Upper body of a D-shaped robot vacuum for indoor use; 100,000 a year. Origin on the floor under the rear arc's centre, front −y, left +x, in mm.
- Chassis: the shell drops over its rim, R148. Fixings from below at (±58, −109), (±129, 27), (±50, 122), seats at z 52.
- Lid and rear panel: 3 thick, flush at z 77, 275 wide from y −111, seam at y 5. The lid opens 90° on 3.6 pins, axis y 13, z 72, with 30 wide necks at x ±65. Its magnet at (−70, −106) holds it shut on a steel washer, 7 wide, in the shell; its front edge has a finger notch, 81 x 8, over a recess in the shell. Panel fixings at (±104, 30), (±82, 92), z 66.5.
- Openings: bin 158 x 96.5, y −99.5 to −3; turret 112 round at y 63; buttons 82 x 11 at y −125.5; camera window 71 x 26 at z 58.7, seat y −157; receivers at the tail, x ±25, z 49.
- Front hood below: its top is at z 43 in the middle, 55 at the sides.
- End housings (cheeks) at both front corners: their tops are at z 55, and each flares back into the flank as far as a seam at y −24.
- Fan air leaves the left rear flank and sound the right, y 26 to 86.

The shell ties many openings to one datum, so I make it in one piece: PC-ABS, injection moulded, with 3 mm walls. The outer wall leans 2 degrees and the mould parts at its foot, where the line shows least.

The deck under the lid is sunk to z 74, which brings the 3 mm panels flush. Six bosses, 6.4 mm thick, hang from it to the chassis's seats at z 52 and take screws from below, so none shows.

The lid's pins drop into slots that are open at the top. The rear panel then covers them, and the hinge needs no pin of its own to fit.

Each flank has 180 holes of 2 mm, 565 mm² in all, small enough to keep fingers out. They and the camera opening lie across the mould's opening direction, so they need slides, and the two receiver eyes need side pins.

The model, in build123d:

```python
"""Top shell."""

from functools import cache
from math import atan, copysign, degrees, hypot, radians, sin, tan
from build123d import *

CUT, KEEP, TOOL = Mode.SUBTRACT, Mode.INTERSECT, Mode.PRIVATE
SIDES = (1, -1)  # left, right
WALL, THIN, DRAFT, RIB_DRAFT = 3, 2, 1, 0.6
ROOT_R = 1
SHUT_OFF = 3
BOSS_D, PILOT_D, CLEAR_D = 6.4, 2.3, 3.3  # for 2.9 screws
BODY_R, BODY_FRONT, CORNER_R, SHELL_DRAFT = 151.5, -151.4, 19, 2
WALL_FOOT, WALL_TOP, DECK, CHAMFER_W = 16, 71.5, 77, 8.5
NOSE_FRONT, NOSE_HALF, NOSE_FOOT_HALF = -160.6, 51, 77
TAIL_HALF, TAIL_FOOT_HALF = 13, 27
PANEL_R = 137.5
PANEL_T = 3
PANEL_GAP = 0.35
LID_FRONT = -111
RECESS_Z = DECK - PANEL_T
SLOT_HALF, SLOT_DEPTH = 40.5, 8
BUTTON_Y = -125.5
BUTTON_HALF = 41
BUTTON_W = 11
WINDOW_Z = 58.7
WINDOW_W = 71
WINDOW_H = 26
WINDOW_SEAT = -157
BEZEL_W = 3.2
BEZEL_SEAT = -158
BEZEL_END = 49.5
BEZEL_GATE_Z = WINDOW_Z + WINDOW_H / 2 + 0.3 + BEZEL_W / 2
GRILLE_D, GRILLE_COLUMNS, GRILLE_ROWS, GRILLE_PITCH = 2, 15, 12, 3.8
GRILLE_START, GRILLE_STEP, GRILLE_Z = 10, 1.7, 23.5  # degrees behind the widest point; lowest hole
HINGE = (13, RECESS_Z - 2)
HINGE_X = 65
HINGE_D = 3.6
NECK_W = 30
NECK_R = (9.4, 13.3)
STAY_X = 7.5
STAY_L = 28
MAGNET_AT, KEEPER_Z = (-70, -106), RECESS_Z - 3.8
PANEL_SCREWS = [(s * x, y) for x, y in ((104, 30), (82, 92)) for s in SIDES]
PANEL_BOSS_Z = 66.5
SHELL_SCREWS = [(s * x, y) for x, y in ((58, -109), (129, 27), (50, 122)) for s in SIDES]
SHELL_BOSS_Z = 52
LIDAR_Y = 63
WIDTH = 325
FRONT = -186
HOOD_FOOT = 31
HOOD_R, DIP_R, DIP_HALF, DIP_END = 24.2, 12, 49, 83
HOOD_TOP = HOOD_FOOT + HOOD_R
FLARE_REAR = -24
FLARE_Z, FLARE_GAP = 37, 0.35  # where the flare's seam with the shell passes FLARE_REAR; its width
WELL_HALF = 79
WELL_Y = (-99.5, -3)
WELL_TOP = 66.5
WEIGHT_Z = 36
WEIGHT_T = 4
WEIGHT_SCREWS = [(s * 25, 132) for s in SIDES]
WEIGHT_TOP, BEACON_EYE_Z, BEACON_EYE_D = WEIGHT_Z + 2 * WEIGHT_T, 5, 5  # two receivers on the counterweight steer the tail onto the dock


def lean(height, draft=DRAFT):
    return height * tan(radians(draft))


ACROSS, ALONG = Plane.YZ, Plane(origin=(0, 0, 0), x_dir=(1, 0, 0), z_dir=(0, -1, 0))  # sketches of (y, z) at x; of (x, z) at -y


def rect(x0, x1, y0, y1, r=0):
    with BuildSketch() as s:
        with Locations(((x0 + x1) / 2, (y0 + y1) / 2)):
            RectangleRounded(abs(x1 - x0), abs(y1 - y0), r) if r else Rectangle(abs(x1 - x0), abs(y1 - y0))
    return s.sketch


def discs(d, *centres):
    with BuildSketch() as s:
        with Locations(*(centres or [(0, 0)])):
            Circle(d / 2)
    return s.sketch


def oval(w, h, centre=(0, 0)):
    with BuildSketch() as s:
        with Locations(centre):
            SlotOverall(w, h)
    return s.sketch


def rounded(sketch, *corners):
    """The sketch with its corners at (x, y) rounded to r."""
    face = sketch.face()
    for x, y, r in corners:
        face = face.fillet_2d(r, [face.vertices().sort_by_distance((x, y, 0))[0]])
    return Sketch([face])


def outline(*points):
    """A polygon; a third number rounds that corner."""
    if sum(a[0] * b[1] - a[1] * b[0] for a, b in zip(points, points[1:] + points[:1])) < 0:
        points = points[::-1]
    with BuildSketch() as s:
        Polygon(*[p[:2] for p in points], align=None)
    return rounded(s.sketch, *[p for p in points if len(p) > 2])


def mirrored(*points):
    """A polygon from its left half."""
    return outline(*points, *[(-p[0], *p[1:]) for p in points[::-1]])


def drafted(sketch, start, end, draft=DRAFT, on=Plane.XY, mode=Mode.ADD):
    """Extrudes the sketch from one level to another; it narrows by the draft on the way."""
    way = on.z_dir * (1 if end > start else -1)
    faces = [f if f.normal_at().dot(way) > 0 else -f for f in (on.offset(start) * sketch).faces()]
    return extrude(faces, abs(end - start), dir=way, taper=draft, mode=mode)


def straight(sketch, start, end, on=Plane.XY, mode=Mode.ADD):
    return drafted(sketch, start, end, 0, on, mode)


def edges_at(edges, level, on=Plane.XY):
    return [edge for edge in edges if all(abs(on.to_local_coords(edge @ t).Z - level) < 1e-4 for t in (0, 0.4, 1))]


def walled(sketch, start, end, angle=DRAFT, on=Plane.XY):
    """As drafted, with mitred corners that a fillet can follow."""
    foot = Plane(on.offset(start).origin, z_dir=on.z_dir * copysign(1, end - start))
    with BuildPart() as p:
        straight(sketch, start, end, on)
        draft([face for face in p.faces() if abs(face.normal_at().dot(on.z_dir)) < 0.5], foot, angle)
    return p.part


def rooted(sketch, floor, tip, draft=DRAFT, on=Plane.XY, r=ROOT_R):
    """Drafted walls or posts, rounded into the floor that they stand on."""
    ground = straight(rect(-WIDTH, WIDTH, -WIDTH, WIDTH), floor, floor - copysign(r, tip - floor), on, TOOL)
    with BuildPart() as p:
        add([ground, *[walled(Sketch([face]), floor, tip, draft, on) for face in sketch.faces()]])
        fillet([edge for edge in edges_at(p.edges(), floor, on) if edge.length < 1.9 * WIDTH], r)
        add(ground, mode=CUT)
    return add(p.part)


def turned(*points, at=(0, 0), on=Plane.XY, mode=Mode.ADD):
    """Revolves a profile of (radius, level) about the plane's normal."""
    frame = Plane(on.from_local_coords((*at, 0)), on.x_dir, on.z_dir)
    return revolve(frame * (ALONG * outline(*points)), Axis(frame.origin, frame.z_dir), mode=mode)


def pilots(places, mouth, end, d=PILOT_D, on=Plane.XY):
    """Drafted holes for thread-forming screws, with a lead-in."""
    way, r = 1 if end > mouth else -1, d / 2 + 0.03
    add([turned((0, end), (r - lean(abs(end - mouth), RIB_DRAFT), end), (r, mouth + way * 0.4), (r + 0.4, mouth), (0, mouth), at=p, on=on, mode=TOOL) for p in places], mode=CUT)


def bosses(places, root, tip, depth=None, d=BOSS_D, pilot=PILOT_D, on=Plane.XY, r=0):
    """Screw bosses from root to tip, rounded into their floor by r."""
    feet = discs(d + 2 * lean(abs(tip - root), RIB_DRAFT), *places)
    rooted(feet, root, tip, RIB_DRAFT, on, r) if r else drafted(feet, root, tip, RIB_DRAFT, on)
    pilots(places, tip, tip + copysign(depth, root - tip) if depth else root, pilot, on)


def body_plan(inset, nose=True):
    """The D of the upper body at the foot of its wall."""
    r, front, tip = BODY_R - inset, BODY_FRONT + inset, NOSE_FRONT + inset
    bulge = [(NOSE_HALF - inset / 6, tip, 22 - inset), (NOSE_FOOT_HALF - inset / 6, front, 18 + inset)] if nose else []
    return mirrored(*bulge, (r, front, CORNER_R - inset), (r, 0)) + (discs(2 * r) & rect(-200, 200, 0, 200))


@cache
def body_form(inset):
    """The upper body as a solid: drafted wall, chamfered rim, and the nose and tail blocks that break the chamfer."""
    run, top = CHAMFER_W / (DECK - WALL_TOP), DECK - inset
    low = WALL_TOP - 2 - inset * hypot(1, 1 / run)
    with BuildPart() as crown:
        drafted(body_plan(lean(WALL_TOP - WALL_FOOT, SHELL_DRAFT) - 2 * run, nose=False), low, top, degrees(atan(run)))
        straight(rect(-170, 170, -170, 170), WALL_FOOT - 1, low)
        for half, foot, y0, y1 in ((NOSE_HALF, NOSE_FOOT_HALF, 170, 130), (TAIL_HALF, TAIL_FOOT_HALF, -170, -130)):
            straight(mirrored((half + (foot - half) * (top - low + 1) / (DECK - WALL_TOP), low - 1), (half, top)), y0, y1, ALONG)
    with BuildPart() as p:
        drafted(body_plan(inset), WALL_FOOT, DECK + 1, SHELL_DRAFT)
        add(crown.part, mode=KEEP)
    return p.part


def panel_plan(grow=0):
    """The lid and the rear panel together."""
    r = PANEL_R + grow
    return mirrored((r, LID_FRONT - grow, 4 + grow), (r, 0)) + (discs(2 * r) & rect(-200, 200, 0, 200))


def under_hood(lift):
    """What lies under the hood's top line, seen from the front."""
    with BuildSketch() as s:
        with BuildLine():
            low, high, third = HOOD_FOOT + DIP_R + lift, HOOD_TOP + lift, (DIP_END - DIP_HALF) / 3
            Line((-DIP_HALF, low), (DIP_HALF, low))
            for k in SIDES:
                Bezier((k * DIP_HALF, low), (k * (DIP_HALF + third), low), (k * (DIP_END - third), high), (k * DIP_END, high))
                Polyline((k * DIP_END, high), (k * 170, high), (k * 170, 0), (0, 0))
        make_face()
    return s.sketch


def bezel_arch(grow=0):
    band = oval(WINDOW_W + 0.6 + 2 * (BEZEL_W + grow), WINDOW_H + 0.6 + 2 * (BEZEL_W + grow), (0, WINDOW_Z)) - oval(WINDOW_W + 0.6 - 4 * grow, WINDOW_H + 0.6 - 4 * grow, (0, WINDOW_Z))
    return band & rect(-50, 50, BEZEL_END - grow, DECK)


def bin_mouth(grow=0):
    return rect(-WELL_HALF - grow, WELL_HALF + grow, WELL_Y[0] - grow, WELL_Y[1] + grow, 5 + grow)


def flare_edge(rear, z):
    """The seam between cheek and shell leans, so that the mould's halves shut on it"""
    return rear + lean(FLARE_Z - z, SHUT_OFF), z


def head_room():
    """What the shell's wall leaves free for the hood and the end housings."""
    cheek = outline((FRONT, 0), flare_edge(FLARE_REAR + FLARE_GAP, 0), (*flare_edge(FLARE_REAR + FLARE_GAP, HOOD_TOP + 0.6), 22), (FRONT, HOOD_TOP + 0.6))
    with BuildPart() as p:
        straight(under_hood(0.6) & rect(-140, 140, 0, DECK), -FRONT, 141, ALONG)
        for s in SIDES:
            straight(cheek, s * 135, s * 170, ACROSS)
    return p.part


def camera_pad():
    """Thickens the nose behind the window's seat."""
    return drafted(rect(-42, 42, NOSE_FRONT + 3.2, WINDOW_SEAT + 2.2), RECESS_Z + 0.3, HOOD_FOOT + DIP_R, RIB_DRAFT, mode=TOOL)


def hinge_pad(x):
    """Carries one of the lid's hinge pins, under the deck"""
    y, z = HINGE
    return drafted(rect(x - NECK_W / 2 - 6.5, x + NECK_W / 2 + 6.5, y - 4, y + 4, 1), RECESS_Z - WALL, z - 4, SHUT_OFF, mode=TOOL)


def hinge_slot(x):
    """The opening for a neck of the lid and its stays"""
    y = HINGE[0]
    return rect(x - NECK_W / 2 - 0.4, x + NECK_W / 2 + 0.4, y - NECK_R[1] - 0.4, y + 5.5) + rect(x - STAY_X - 1.8, x + STAY_X + 1.8, y, y + STAY_L + 1)


@cache
def make_top_shell():
    under = RECESS_Z - WALL
    hinges = [(s * HINGE_X, HINGE[0]) for s in SIDES]
    with BuildPart() as p:
        add(body_form(0))
        inside = body_form(WALL).solid()
        add(inside.fillet(WALL / 2, [edge for edge in inside.edges().filter_by(Plane.XY) if WALL_FOOT + 1 < edge.center().Z < under]), mode=CUT)
        # sunk deck under the lid and the rear panel
        drafted(panel_plan(WALL), RECESS_Z + 0.3, under)
        drafted(bin_mouth(THIN), under, WELL_TOP + 0.3, RIB_DRAFT)
        drafted(rect(-SLOT_HALF - THIN, SLOT_HALF + THIN, LID_FRONT - THIN, WELL_Y[0], 2), under, WELL_TOP + 0.3, RIB_DRAFT)
        drafted(discs(14, MAGNET_AT), under, KEEPER_Z - 1.7)
        drafted(discs(11.5, *PANEL_SCREWS), under, PANEL_BOSS_Z - THIN)
        add([camera_pad(), *[hinge_pad(x) for x, _ in hinges]])
        drafted(panel_plan(PANEL_GAP + 0.15), DECK, RECESS_Z, mode=CUT)
        drafted(bin_mouth(0.2), RECESS_Z, WELL_TOP, RIB_DRAFT, mode=CUT)
        drafted(rect(-SLOT_HALF, SLOT_HALF, LID_FRONT, LID_FRONT + SLOT_DEPTH + 1, 1), RECESS_Z, WELL_TOP + 2.3, mode=CUT)
        drafted(discs(10, MAGNET_AT), RECESS_Z, KEEPER_Z, mode=CUT)
        drafted(discs(7.4, *PANEL_SCREWS), RECESS_Z, PANEL_BOSS_Z, mode=CUT)
        straight(discs(CLEAR_D, *PANEL_SCREWS), PANEL_BOSS_Z, PANEL_BOSS_Z - THIN, mode=CUT)
        straight(discs(112, (0, LIDAR_Y)) + oval(2 * BUTTON_HALF + 0.6, BUTTON_W + 0.6, (0, BUTTON_Y)), under, DECK, mode=CUT)
        for x, y in hinges:
            drafted(hinge_slot(x), RECESS_Z, HINGE[1] - 4, mode=CUT)
            drafted(rect(x - NECK_W / 2 - 4.5, x + NECK_W / 2 + 4.5, y - HINGE_D / 2 - 0.15, y + HINGE_D / 2 + 0.15), RECESS_Z, HINGE[1] - HINGE_D / 2 - 0.1, mode=CUT)
        bosses(SHELL_SCREWS, under + 0.5, SHELL_BOSS_Z, under - SHELL_BOSS_Z - 0.5)
        add(head_room(), mode=CUT)
        # camera opening
        straight(oval(WINDOW_W + 0.4, WINDOW_H + 0.4, (0, WINDOW_Z)), 165, -WINDOW_SEAT, ALONG, CUT)
        straight(bezel_arch(0.1), 165, -BEZEL_SEAT, ALONG, CUT)
        straight(rect(-3.5, 3.5, WINDOW_Z, BEZEL_GATE_Z + 1.1, 1), 165, -WINDOW_SEAT, ALONG, CUT)  # behind the bezel, for the scars of its gate and the window's
        straight(oval(WINDOW_W - 5, WINDOW_H - 5, (0, WINDOW_Z)), 165, 152, ALONG, CUT)
        straight(discs(BEACON_EYE_D, *[(x, WEIGHT_TOP + BEACON_EYE_Z) for x, _ in WEIGHT_SCREWS]), -140, -155, ALONG, CUT)  # eyes of the dock receivers
        # grilles; the right one, for the speaker
        holes = [(BODY_R * sin(radians(GRILLE_START + (i + (j + 1) % 2 / 2) * GRILLE_STEP)), GRILLE_Z + j * GRILLE_PITCH) for i in range(GRILLE_COLUMNS) for j in range(GRILLE_ROWS)]
        wall_x = lambda y, z: ((BODY_R - WALL / 2 - lean(z - WALL_FOOT, SHELL_DRAFT)) ** 2 - y * y) ** 0.5
        pin = straight(discs(GRILLE_D), -3.5, 3.5, ACROSS, TOOL)
        add([Pos(s * wall_x(y, z), y, z) * pin for s in SIDES for y, z in holes], mode=CUT)
    return p.part


result = make_top_shell()
```
